- The palm-side cover of a prosthetic left hand.
- Datum: the middle of the knuckle line. x runs to the wrist, y to the palm, z to the thumb.
- It meets the back cover, with a 1.6 mm wall, at y = 11.
- Four M2 × 25 screws pass at (x, z) = (16, 0), (16, −20.1), (81, 13) and (81, −13) into the back cover, ending at y = −8.5. Metal faces to stand on: y = −1 at the front pair, 4.5 at the rear pair.
- The fingers fold to 90° ahead of the cover, which brings their pad sides to x = 10.
- The thumb swings about the line y = 24, z = 19.5, ahead of x = 41; a 17.4 mm collar runs on to x = 44.4, and its set screw stands out to a radius of 9.3 mm. Bearing rings of 9.1 mm radius follow to x = 60, then a fork that turns with the thumb, to x = 73.3. The fork's boss, 10.9 mm from the axis to its corners, points to the little finger and swings only 35° to either side, so the fork rises to y = 32.6 at most. A separate floor closes the space under the thumb.
- A screw end at x = 68.4, y = 12.5 must be reached from the thumb's side with a 1.5 mm key.
- A thin ribbon from a force sensor in the thumb comes in from the thumb's side at x = 21.5, y = 15.6.
- A rubber pad, 26 mm square, lies over a 13 mm film sensor near (35, 20, −17), pressed with up to 20 N.
- Wrist ball: 45 mm, centred at (103, 8.5, 0). Its neck and flange, 39.6 mm across, begin at x = 85.5.
- 100 a year.

Most of this cover is openings, each shaped by a neighbour, which suits powder printing: PA12 with a 1.6 mm wall, painted. At the wrist's edge the room for the ball leaves only 0.9 mm, with the ball close behind to back it.

The thumb's corner is cut away ahead of x = 41.5 and beyond z = 7.6. A round notch, 19.8 mm across, lets the collar and its set screw turn. Behind it the wall swells into the ball of the thumb to pass over the bearing rings and the fork.

Pillars of 5 mm stand on the metal faces, so tightening the screws clamps the chassis and doesn't bend the cover. The heads sit at y = 16.5 in 4.2 mm counterbores. The holes are 2.4 mm, since a printed pattern of four is never exact.

Three lips reach 2 mm into the back cover and line up the seam. A 2.4 mm notch there admits the key, and another, in the wall beside the thumb, the ribbon.

The pad lies in a pocket with a 0.4 mm recess for the sensor, and at least 1.6 mm of wall runs on behind both, except at the hole for the sensor's lead.

The model, in FreeCAD:

```python
"""Palm shell."""

import math
import FreeCAD as App
import Part
from FreeCAD import Vector

PLAY = 0.3  # room round the neighbours
BOND = 0.1  # bond line round the pad
FAR = 60  # a cut that runs right through
WIDE_CLEAR = {2: 2.4, 3: 3.4}  # ISO 273 medium, for patterns of screws in printed pieces
THUMB_TRAVEL = 60
THUMB_X = 24
SWING_Y, SWING_Z = 24, 19.5  # the swing axis
BEND_ARM, SWING_ARM = 14, 11.5  # from each thumb hinge to its lead screw
GRIP_LEAD_NOTCH = (21.5, 15.6)
PLATE_Y = -1
SWING_X = 68.4
BEND_STROKE = 2 * BEND_ARM * math.tan(math.radians(THUMB_TRAVEL / 2))
BEND_BACK = -7.3
COLLAR_X = 0.5
COLLAR_L = 4.5
COLLAR_ROOM = 19.8
SHELL_ROWS = [
    (1, 43.2, -12.6, 17.5, 2, 4.5, 4, 0),
    (13, 44.8, -13.6, 19, 4, 3.8, 3.8, 1),
    (25, 45, -14.3, 20.5, 5.5, 3.2, 3.5, 6.5),
    (37, 43.7, -14.6, 23.5, 6.5, 2.85, 3.2, 12),
    (49, 41.6, -14.6, 26, 7, 2.65, 3.1, 10.6),
    (61, 38.6, -14.6, 28, 7.5, 2.55, 3.1, 8.9),
    (73, 34.4, -14.6, 29.5, 8, 2.4, 3.2, 7.8),
    (85, 29, -14.5, 30.5, 8.5, 2.25, 2.6, 4),
    (96, 22.6, -14.1, 31.1, 8.5, 2, 2, 0),
]
MOUND_Z, MOUND_W = 23, 19
WALL = 1.6
SEAM_Y = 11
PALM_FRONT = 10.7
KEY_WAY_W = 2.4  # notch at the seam, through which a key reaches the swing screw
RECESS_X, RECESS_Z, WELL_Y = 41.5, 7.6, 13  # the thumb's recess in the palm
LIP_SPANS, LIP_T, LIP_H = [(14, 54, -1), (42, 54, 1), (79, 85, -1)], 1, 2  # x from, x to, side
SHELL_SCREWS = [(16, 0), (16, -20.1), (81, 13), (81, -13)]
SHELL_SCREW = 2
SHELL_SCREW_Y = 16.5
BOSS_D = 7
PILLAR_D = 5
COUNTERBORE_D = 4.2
PALM_PAD_AT, PALM_PAD_TILT, PALM_PAD_SIZE = (35, 20, -17), (11, 7), (26, 26, 9)
SENSOR_D, SENSOR_T, SENSOR_LEAD_AT, LEAD_HOLE_D = 13, 0.4, (-6.5, -5), 5
WRIST_X = 103
WRIST_Y = 8.5
BALL_R = 22.5
NECK_R = 19.8
NECK_X = -16
FLANGE_T = 1.5
SHELF_X = 77
SHELF_T = 5.5

THUMB_PIVOT = Vector(BEND_BACK - BEND_STROKE / 2, BEND_ARM, 0)  # the thumb's bending hinge, from the front of its drive's bearing, which lies at CARRIER_X
CARRIER_X = THUMB_X - THUMB_PIVOT.x


def block(x, y, z):
    """A box between two x, two y and two z."""
    return Part.makeBox(x[1] - x[0], y[1] - y[0], z[1] - z[0], Vector(x[0], y[0], z[0]))


def rod(axis, at, d, span=(-FAR, FAR)):
    """A cylinder along "x", "y" or "z" between two values; at gives the other two coordinates."""
    a, b = at
    origin, direction = {
        "x": (Vector(span[0], a, b), Vector(1, 0, 0)),
        "y": (Vector(a, span[0], b), Vector(0, 1, 0)),
        "z": (Vector(a, b, span[0]), Vector(0, 0, 1)),
    }[axis]
    return Part.makeCylinder(d / 2, span[1] - span[0], origin, direction)


def slot(start, end, width, along):
    """A slot between two centres, extruded along a vector square to it."""
    way = (end - start).normalize() * (width / 2)
    side = along.cross(end - start).normalize() * (width / 2)
    outline = [
        Part.LineSegment(start - side, end - side),
        Part.Arc(end - side, end + way, end + side),
        Part.LineSegment(end + side, start + side),
        Part.Arc(start + side, start - way, start - side),
    ]
    return Part.Face(Part.Wire([piece.toShape() for piece in outline])).extrude(along)


def closed_curve(points):
    """A smooth closed curve, as a section for a loft."""
    curve = Part.BSplineCurve()
    curve.interpolate(
        Points=[Vector(*p) for p in points],
        PeriodicFlag=True,
        Parameters=[float(i) for i in range(len(points) + 1)],
    )
    curve.setOrigin(17)  # at the back of the hand, which keeps the surface's seam out of the palm
    return Part.Wire([curve.toShape()])


def shell_row(k, wall):
    """A row of the outside, or of the room behind a wall."""
    before, row, after = (SHELL_ROWS[min(max(i, 0), len(SHELL_ROWS) - 1)] for i in (k - 1, k, k + 1))
    inset = [wall * math.hypot(1, (after[i] - before[i]) / (after[0] - before[0])) for i in (1, 2, 3)]
    x = row[0] + (0.5 if wall and row is after else 0)
    return (x, row[1] - inset[0], row[2] + inset[1], row[3] - inset[2], *row[4:])


def shell_point(row, angle):
    x, half, back, palm, mid, full_back, full_palm, mound = row
    way_z, way_y = math.cos(math.radians(angle)), math.sin(math.radians(angle))
    full = full_palm if way_y > 0 else full_back
    size = (abs(way_z) ** full + abs(way_y) ** full) ** (1 / full)
    z = half * way_z / size
    height = palm - mid + mound * math.exp(-(((z - MOUND_Z) / MOUND_W) ** 2)) if way_y > 0 else mid - back
    return x, mid + height * way_y / size, z


def shell_body(wall=0.0):
    sections = [closed_curve([shell_point(shell_row(k, wall), 125 + 9 * i) for i in range(40)]) for k in range(len(SHELL_ROWS))]
    return Part.makeLoft(sections, True, False, False, 8)


PALM_PAD = App.Placement(
    Vector(*PALM_PAD_AT),
    App.Rotation(Vector(1, 0, 0), -PALM_PAD_TILT[1])
    * App.Rotation(Vector(0, 0, 1), PALM_PAD_TILT[0])
    * App.Rotation(Vector(1, 0, 0), -90),
)


def palm_pad_room(more, span):
    length, width, corner = PALM_PAD_SIZE
    x, y = length / 2 + more, width / 2 + more
    room = block((-x, x), (-y, y), span)
    upright = [e for e in room.Edges if e.BoundBox.ZLength > (span[1] - span[0]) / 2]
    return room.makeFillet(corner + more, upright)


def wrist_seat():
    ball = Part.makeSphere(BALL_R + PLAY, Vector(WRIST_X, WRIST_Y, 0), Vector(1, 0, 0))
    neck = rod("x", (WRIST_Y, 0), 2 * (NECK_R + PLAY), (WRIST_X + NECK_X - FLANGE_T - PLAY, WRIST_X))
    return [ball, neck]


def room_half_width(x):
    """Of the room inside the shells at the seam."""
    rows = [shell_row(k, WALL) for k in range(len(SHELL_ROWS))]
    widths = [min((shell_point(row, -180 - a / 2) for a in range(120)), key=lambda p: abs(p[1] - SEAM_Y))[2] for row in rows]
    k = max(i for i, row in enumerate(rows[:-1]) if row[0] <= x)
    return -(widths[k] + (widths[k + 1] - widths[k]) * (x - rows[k][0]) / (rows[k + 1][0] - rows[k][0]))


def make_palm_shell():
    room = shell_body(WALL)
    room = room.cut(block((-FAR, PALM_FRONT + WALL), (-FAR, FAR), (-FAR, FAR)))
    room = room.cut(block((-FAR, RECESS_X + WALL), (WELL_Y, FAR), (RECESS_Z - WALL, FAR)))
    for at in SHELL_SCREWS:
        room = room.cut(rod("y", at, BOSS_D, (SHELL_SCREW_Y - 2.5, FAR)))
    room = room.cut(palm_pad_room(WALL, (-WALL - SENSOR_T, 10)).transformed(PALM_PAD.toMatrix()))

    shell = shell_body().common(block((PALM_FRONT, 2 * WRIST_X), (SEAM_Y, FAR), (-FAR, FAR)))
    shell = shell.cut(room)
    shell = shell.cut(block((-FAR, RECESS_X), (-FAR, FAR), (RECESS_Z, FAR)))
    # over the thumb's collar and its set screw
    notch = slot(
        Vector(RECESS_X, 0, SWING_Z),
        Vector(RECESS_X, SWING_Y, SWING_Z),
        COLLAR_ROOM,
        Vector(CARRIER_X + COLLAR_X + COLLAR_L - RECESS_X, 0, 0),
    )
    shell = shell.cut(notch)
    # and the way for the grip sensor's lead
    for x, y in ((SWING_X, SWING_Y - SWING_ARM), GRIP_LEAD_NOTCH):
        shell = shell.cut(slot(Vector(x, 0, 0), Vector(x, y, 0), KEY_WAY_W, Vector(0, 0, FAR)))

    for x0, x1, side in LIP_SPANS:  # lips that enter the back shell
        xs = [x0, *(row[0] for row in SHELL_ROWS if x0 < row[0] < x1), x1]
        for outer, span in ((-PLAY, (SEAM_Y - LIP_H, SEAM_Y + PLAY)), (WALL / 3, (SEAM_Y + PLAY, SEAM_Y + LIP_H))):
            points = [Vector(x, span[0], side * (room_half_width(x) + outer)) for x in xs]
            points += [Vector(x, span[0], side * (room_half_width(x) - PLAY - LIP_T)) for x in xs[::-1]]
            lip = Part.Face(Part.makePolygon(points + points[:1]))
            shell = shell.fuse(lip.extrude(Vector(0, span[1] - span[0], 0)))

    for at in SHELL_SCREWS:
        shell = shell.fuse(rod("y", at, PILLAR_D, (PLATE_Y + SHELF_T * (at[0] > SHELF_X), SHELL_SCREW_Y - 2)))
        shell = shell.cut(rod("y", at, WIDE_CLEAR[SHELL_SCREW]))
        shell = shell.cut(rod("y", at, COUNTERBORE_D, (SHELL_SCREW_Y, FAR)))

    pocket = palm_pad_room(BOND, (0, 10))
    pocket = pocket.fuse(rod("z", (0, 0), SENSOR_D + 2 * PLAY, (-SENSOR_T, 1)))
    pocket = pocket.fuse(rod("z", SENSOR_LEAD_AT, LEAD_HOLE_D, (-WALL - 2, 1)))
    shell = shell.cut(pocket.removeSplitter().transformed(PALM_PAD.toMatrix()))
    for tool in wrist_seat():
        shell = shell.cut(tool)
    return shell.removeSplitter()


result = make_palm_shell()
Part.show(result)
```
